A 270 kg vehicle has to be lifted or towed by removable eye bolts, two at each end. This part gives each eye bolt its thread.

Positions are measured inward from the outer face of the vehicle's end skin.

- 0 to 2 mm: sheet skin, removable outward; nothing may stand proud of it.
- 2 to 42 mm: a welded-in square steel frame tube, 40 mm with 3 mm walls, which may be bored through.
- 42 to 70 mm: free room.
- Eye bolt: DIN 580 M12, shank 20.5 mm, collar 30 mm across, seating at 0.
- Worst load: 1,600 N at right angles to the bolt, 30 mm outside the skin. Towing pulls along the bolt.
- Yearly need: 240.

A 3 mm tube wall can't hold an M12 thread or resist the eye bolt's tilting load, so a solid boss passes through both walls. It is turned from S235 bar, which welds to the tube without special care.

The shank is 21.8 mm in diameter. At the outer wall the load has a lever of 32 mm: 51 N m on a section with a 12 mm hole gives about 55 MPa. The two walls turn the tilt into a sideways force of about 1.4 kN at the inner one, which is little for a weld that runs all round.

A 32 mm collar, 2 mm thick, stops against the tube and fills the skin's thickness. It gives the eye bolt's 30 mm collar a full seat, flush with the outside. The inner end stands 5 mm out of the tube, which makes room for a weld all round; the outer side stays free of weld, so the skin lies flat.

The thread is 24 mm deep, 3.5 mm more than the shank needs.

The model, in CadQuery:

```python
"""Lifting boss. It goes through the frame tube and is welded round on the inner side; its collar lies flush in the end skin.
z = 0 is the skin's outer face, and -z points inward."""

import cadquery as cq

PITCH = {3: 0.5, 4: 0.7, 5: 0.8, 6: 1, 8: 1.25, 10: 1.5, 12: 1.75}
LEAD_IN = 0.5
SKIN = 2
TUBE = 40
LIFTING = dict(m=12, deep=24, d=22, play=0.2, collar=32, out=5)  # four bosses take DIN 580 M12 eye bolts, to lift or tow the vehicle


def drilled(d, deep):
    return cq.Workplane("XY").circle(d / 2).extrude(-deep)


def tapped(m, deep):
    """A blind thread, with the core hole running on under it."""
    return drilled(m, deep).union(drilled(m - PITCH[m], deep + 2 * PITCH[m] + 0.2))


def lifting_boss_blank():
    r, collar, end = (LIFTING["d"] - LIFTING["play"]) / 2, LIFTING["collar"] / 2, -SKIN - TUBE - LIFTING["out"]
    shank = cq.Workplane("XY").circle(r).extrude(end).faces("<Z").edges().chamfer(1)
    return cq.Workplane("XY").circle(collar).extrude(-SKIN).faces(">Z").edges().chamfer(LEAD_IN).union(shank)


boss = lifting_boss_blank().cut(tapped(LIFTING["m"], LIFTING["deep"]))

result = boss
```
